The carbide mixing tube of a waterjet head wears out within days of cutting and is changed on site without tools. It is 9.45 mm across and gripped by a slit plastic collet, which this part closes. Datum: the head's lower end, z = 0, with up positive. The head has an M18×1.5 male thread up to z 10 and a shoulder of 22.5 mm at z 12.5. The collet's back bears on the head's end. It is 12.5 mm across down to z -2.5, then tapers by 1 in 3 on the diameter to 11.5 mm at z -5.5. A soft splash disc on the tube begins at z -6.5. Garnet slurry is everywhere; 300 a year.

The nut has to push the collet up and squeeze it in one movement, so it has an inside cone with the collet's own taper. One turn lifts it 1.5 mm, and the cone round the collet then narrows by 0.5 mm on the diameter: enough for a firm grip by hand.

It is turned from 303 stainless, which stands the slurry and threads well. Cone, thread and knurl are made in one chucking, so the cone pulls the collet true to the thread.

Outside it is 23 mm, close to the head's shoulder, with 2.3 mm of wall over the thread relief and a knurl for wet fingers. It is 15 mm long. Its top stays 4 mm short of the shoulder, so it tightens on the collet and never on the head. The lower end narrows to an 18 mm nose that meets the splash disc.

The part in build123d (millimetres):

```python
"""Nozzle nut. The head's lower end, the brief's datum, is at z = 61.5 here; up is positive. The knurl is drawn plain."""

from build123d import *

UNDERCUT = 0.3
HEAD_NECK = 23
NOZZLE_NUT_TOP, NOZZLE_NOSE_D = 70, 18
DISC_TOP = 55
COLLET_SEAT_Z = 59
COLLET_TAPER = 1 / 3
COLLET_D = 12.5
NOZZLE_THREAD, NOZZLE_RELIEF = (18, 1.5), (COLLET_SEAT_Z, COLLET_SEAT_Z + 2.5)
CUT = Mode.SUBTRACT


def rod(d, start, end, mode=Mode.ADD):
    """A round boss from one point to another."""
    way = Vector(end) - Vector(start)
    with Locations(Plane(start, z_dir=way)):
        Cylinder(d / 2, way.length, align=(Align.CENTER, Align.CENTER, Align.MIN), mode=mode)


def bore(d, start, end):
    rod(d, start, end, CUT)


def axial_bore(d, z0, z1):
    bore(d, (0, 0, z0), (0, 0, z1))


def turned(*corners):
    """Half section of a turned piece, from (diameter, z) corners."""
    with BuildSketch(Plane.XZ) as section:
        with BuildLine():
            Polyline([(d / 2, z) for d, z in corners], close=True)
        make_face()
    return section.sketch


def collet_cone(z):
    """Corners of the collet's taper, from its large end down to a height."""
    return [(COLLET_D, COLLET_SEAT_Z), (COLLET_D - COLLET_TAPER * (COLLET_SEAT_Z - z), z)]


with BuildPart() as part:
    revolve(turned(*collet_cone(DISC_TOP), (NOZZLE_NOSE_D, DISC_TOP), (HEAD_NECK, DISC_TOP + 2), (HEAD_NECK, NOZZLE_NUT_TOP - 1), (HEAD_NECK - 2, NOZZLE_NUT_TOP),
                   (COLLET_D, NOZZLE_NUT_TOP)), Axis.Z)
    axial_bore(NOZZLE_THREAD[0], COLLET_SEAT_Z, NOZZLE_NUT_TOP)
    axial_bore(NOZZLE_THREAD[0] + UNDERCUT, *NOZZLE_RELIEF)

result = part.part
```
